The fixed jaw of a robot's spot welding gun carries force, welding current and cooling water to one electrode. Datum: the bolt nearer the throat; x toward the moving jaw, heights downward.

- Frame: M12 bolts at x = 0 and -120, in insulating liners 25 across.
- Current terminal: two M8 at x = -61, heights 47 and 87.
- Electrode shank: 25 round, upright at x = 20, its top at 344, sealed by a 17 x 2 O-ring; held against pull and turning by a dog point screw in its 4 mm hole, 20 below its top.
- Water fittings: M10 at x = 20, heights 227 (in) and 257 (out). A 13 mm divider between them holds the inner tube.
- Edge sensor: two M4 at x = 38, heights 290 and 330.
- Force: 4.1 kN peak across the jaw, at height 485.
- Keep within x = 55. Spatter; light weight matters.

One piece has to conduct and bend, so I use copper in its aged CuCr1Zr grade, which yields near 400 MPa. It is plasma cut from 38.1 mm plate, milled and deep drilled. It stays bare for the contact faces.

The thickness leaves 6.5 mm on each side of the 25 mm shank socket. A slit with two M8 pinch screws closes the socket on the shank, and an M6 set screw stops it turning.

The outline leans from the wide bolt pair toward the shank axis. About 300 mm above the electrode it is 72 mm wide, or 66 mm square to its lean, and peak force gives some 57 MPa with the pockets below cut out. That allows a 24 mm relief in the far face and an 8 mm recess in the near one, between full-depth edges, to save weight.

One bore from the lower end does three jobs: shank socket with O-ring seat, 16 mm water way, and a reamed 13 mm seat for the divider. Both ports break into it from the side.

The part in CadQuery (millimetres):

```python
"""Fixed arm. The brief's datum bolt stands at (-46, -403); y points up, so heights count down from there, and z = 0 is the far face."""

from math import radians, sin, tan
import cadquery as cq

LEAD_IN = 0.6
DRILL_POINT = 140
HOLDER_POINT = 118
PITCH = {3: 0.5, 4: 0.7, 5: 0.8, 6: 1, 8: 1.25, 10: 1.5, 12: 1.75, 16: 2, 20: 2.5}

O_RING = 2
GUN_ARM_T = 38.1
LINER_D = 25
FIXED_BOLTS = [(-166, -403), (-46, -403)]
FIXED_BLOCK_X = -107
BLOCK_Z = -470
BLOCK_SCREWS = [(0, -20), (0, 20)]
FIXED_SHANK = (-26, -747)
SHANK_D = 25
HOLDER_D = 13
WATER_WAY_D = 16
SHANK_O_RING = 17
SHANK_O_RING_SEAT = 1.6
FIXED_END = -803
PINCH_OFFSET, SLIT_WIDTH, SLIT_SAW, SHANK_PIN_DROP = 19, 2, 80, 20
SENSOR_SCREWS = [(-8, -693), (-8, -733)]
FIXED_PORTS = [(FIXED_SHANK[0], z) for z in (-630, -660)]
FIXED_RECESS = [(-122, -502, 8), (-66, -596, 8), (-40, -596, 8), (-72, -502, 8)]
FIXED_RELIEF = [(-100, -432, 10), (-100, -552, 10), (-76, -600, 10), (-34, -600, 10), (-44, -560, 10), (-44, -432, 10)]
INLAY_T = 8
FIXED_SHAPE = [(-186, -384, 8), (-186, -420, 14), (-155, -440, 20), (-155, -482, 50), (-100, -570, 150), (-60, -660, 120), (-53, FIXED_END, 4), (2, FIXED_END, 4), (4, -640, 120), (-33, -560, 60), (-33, -445, 20), (-24, -384, 8)]


def rounded(points, level=0):
    """The outline of a polygon (x, y, radius) at a height."""
    arcs = []
    for before, here, after in zip(points[-1:] + points[:-1], points, points[1:] + points[:1]):
        corner, r = cq.Vector(*here[:2]), here[2]
        a, b = ((cq.Vector(*p[:2]) - corner).normalized() for p in (before, after))
        half = a.getAngle(b) / 2
        middle = corner + (a + b).normalized() * (r / sin(half) - r)
        arcs.append((corner + a * (r / tan(half)), middle, corner + b * (r / tan(half))))
    profile = cq.Workplane("XY", origin=(0, 0, level)).moveTo(arcs[-1][2].x, arcs[-1][2].y)
    for start, middle, end in arcs:
        profile = profile.lineTo(start.x, start.y).threePointArc((middle.x, middle.y), (end.x, end.y))
    return profile.close()


def tap_drill(d):
    return round(d - PITCH[d] + 0.01, 1)


def tapped(d, depth, thread):
    """One hole from its mouth down: thread, drilled length and point."""
    r = tap_drill(d) / 2
    return (
        cq.Workplane("XZ")
        .polyline([
            (0, 0), (d / 2, 0), (d / 2, -thread), (r, -thread),
            (r, -depth), (0, -depth - r / tan(radians(DRILL_POINT / 2))),
        ])
        .close()
        .revolve(360, (0, 0), (0, 1))
        .val()
    )


shank_x = FIXED_SHANK[0]
socket = FIXED_SHANK[1] - FIXED_END

arm = rounded(FIXED_SHAPE).extrude(GUN_ARM_T).faces("|Z").edges().chamfer(2)

# Two screws draw the slit socket shut on the shank, on the side away from the throat.
arm = (
    arm.faces(">Z").workplane(origin=(0, 0, 0))
    .pushPoints(FIXED_BOLTS).hole(LINER_D)
    .pushPoints([(FIXED_BLOCK_X + u, BLOCK_Z + v) for u, v in BLOCK_SCREWS]).eachpoint(tapped(8, 29, 25), True, "cut")
    .pushPoints(FIXED_PORTS).eachpoint(tapped(10, 20, 17), True, "cut")
    .pushPoints([(shank_x, FIXED_SHANK[1] - SHANK_PIN_DROP)]).eachpoint(tapped(6, 16, 14), True, "cut")
    .pushPoints([(shank_x - PINCH_OFFSET, FIXED_END + y) for y in (10, 28)]).cboreHole(8, 9, GUN_ARM_T / 2)
    .pushPoints(SENSOR_SCREWS).eachpoint(tapped(4, 14, 11), True, "cut")
)

# Water runs from the upper port down the cooling tube to the cap, and back round the tube to the lower port.
seal_r, way_r, holder_r = SHANK_O_RING / 2 + O_RING, WATER_WAY_D / 2, HOLDER_D / 2
bore = (
    cq.Workplane("XY", origin=(shank_x, FIXED_END, GUN_ARM_T / 2))
    .polyline([
        (0, 0),
        (SHANK_D / 2 + LEAD_IN, 0),
        (SHANK_D / 2, LEAD_IN),
        (SHANK_D / 2, socket),
        (seal_r, socket),
        (seal_r, socket + SHANK_O_RING_SEAT),
        (way_r, socket + SHANK_O_RING_SEAT),
        (way_r, 150),
        (holder_r, 150 + (way_r - holder_r) / tan(radians(DRILL_POINT / 2))),
        (holder_r, 175),
        (0, 175 + holder_r / tan(radians(HOLDER_POINT / 2))),
    ])
    .close()
    .revolve(360, (0, 0), (0, 1))
)

saw_x = shank_x - ((SLIT_SAW + SHANK_D) / 2 - 2)
saw_start, saw_stop = FIXED_END - 45, FIXED_END + socket - 18
slit = (
    cq.Workplane("XY", origin=(saw_x, (saw_start + saw_stop) / 2, (GUN_ARM_T - SLIT_WIDTH) / 2))
    .slot2D(saw_stop - saw_start + SLIT_SAW, SLIT_SAW, 90)
    .extrude(SLIT_WIDTH)
)

recess = rounded(FIXED_RECESS, GUN_ARM_T - INLAY_T).extrude(INLAY_T)
relief = rounded(FIXED_RELIEF).extrude(24)

result = arm.cut(bore).cut(slit).cut(recess).cut(relief)
```
